Two plates, one on each side of a pair of gears, form a crank in a walking robot. Datum: the gears' mid-plane.

- Gears: axes 17 mm apart, teeth 3.5 mm wide. Each has a hub on both sides, 7.92 mm in diameter and 2.4 mm long, on which the plates turn.
- A 3.99 mm shaft passes through one gear and a pin of the same size through the other. The plates mustn't bear on either.
- Outside, spacers and snap rings allow 5.25 mm from the mid-plane.
- Load: up to 120 N along the line of the axes, shared by the two plates. At rest, also up to 0.87 N m that tilts the crank on a gear.
- Slow continuous turning, oiled by the owner.
- Buyers want to see the teeth mesh.
- 12,000 plates a year, so one shape should serve every place.

Because the hubs are alike, a plate that is symmetrical end to end fits either side of any crank. At 12,000 a year that matters, and so does cutting the outline, window and both bores in one set-up from the inner face. The plate is milled from 6061-T6 and anodised.

It measures 28.5 x 11.5 x 3 mm. Rims 0.4 mm high and 10 mm across keep the rest of the plate off the turning teeth. The outer face then lies 5.2 mm from the mid-plane, just inside the limit.

The hub bores are milled to 8 mm and 2.5 mm deep, which leaves a 0.9 mm floor. The floor's 4.2 mm hole clears shaft and pin, so the hubs do the bearing. Chamfers of 0.3 mm on both hub and bore, and 0.05 mm of end play, leave 1.75 mm of each hub's length to bear. At worst a hub takes 60 N and, from the tilt, 870/5.9 = 147 N: 207/(7.92 x 1.75) = 15 MPa.

A 6 x 5.5 mm window between the bores lies over the mesh and shows the teeth.

The model, in build123d:

```python
"""Crank plate. The outer face lies on z = 0; the gears' hubs run in the two counterbores."""

from build123d import *

MODULE = 1
SUN_TEETH = 14
PLANET_TEETH = 20
THROW = MODULE * (SUN_TEETH + PLANET_TEETH) / 2
HUB_BORE = 8
HUB_L = 2.4
END_PLAY = 0.05
LEAD_IN = 0.3
EDGE = 0.4  # chamfer round the outer face
FINE_CORNER = 0.8
PLATE_W, PLATE_T, PLATE_HOLE_D = 11.5, 3, 4.2
RIM_D, RIM_H = 10, 0.4
PLATE_WINDOW = (6, 5.5)
ON_BASE = (Align.CENTER, Align.CENTER, Align.MIN)


def level_faces(part, z):
    return part.faces().filter_by(Plane.XY).filter_by(lambda f: abs(f.center().Z - z) < 1e-4)


def rims(part, z):
    """The edges round the level faces at a height."""
    return [e for f in level_faces(part, z) for e in f.outer_wire().edges()]


def mouths(part, z):
    """The edges of the openings in the level faces at a height."""
    return [e for f in level_faces(part, z) for wire in f.inner_wires() for e in wire.edges()]


def circles(part, d, along, places):
    """The round edges of a diameter whose centres lie at the given places along an axis."""
    round_ones = part.edges().filter_by(GeomType.CIRCLE).filter_by(lambda e: abs(2 * e.radius - d) < 1e-4)
    return [e for e in round_ones if any(abs(e.arc_center.dot(along.direction) - p) < 1e-4 for p in places)]


PLATE_EYES = [(-THROW / 2, 0), (THROW / 2, 0)]


def plate_outline():
    with BuildSketch(mode=Mode.PRIVATE) as outline:
        SlotCenterToCenter(THROW, PLATE_W)
    return outline.sketch


def plate_window():
    with BuildSketch(mode=Mode.PRIVATE) as window:
        RectangleRounded(*PLATE_WINDOW, FINE_CORNER)
    return window.sketch


with BuildPart() as plate:
    extrude(plate_outline(), PLATE_T)
    chamfer(rims(plate, 0), EDGE)
    extrude(plate_window(), PLATE_T, mode=Mode.SUBTRACT)
    with Locations(*PLATE_EYES):
        with Locations((0, 0, PLATE_T)):
            Cylinder(RIM_D / 2, RIM_H, align=ON_BASE)
        with Locations((0, 0, PLATE_T + RIM_H)):
            CounterBoreHole(PLATE_HOLE_D / 2, HUB_BORE / 2, HUB_L + 2 * END_PLAY)
    chamfer(circles(plate, HUB_BORE, Axis.Z, [PLATE_T + RIM_H]) + mouths(plate, 0), LEAD_IN)

result = plate.part
```
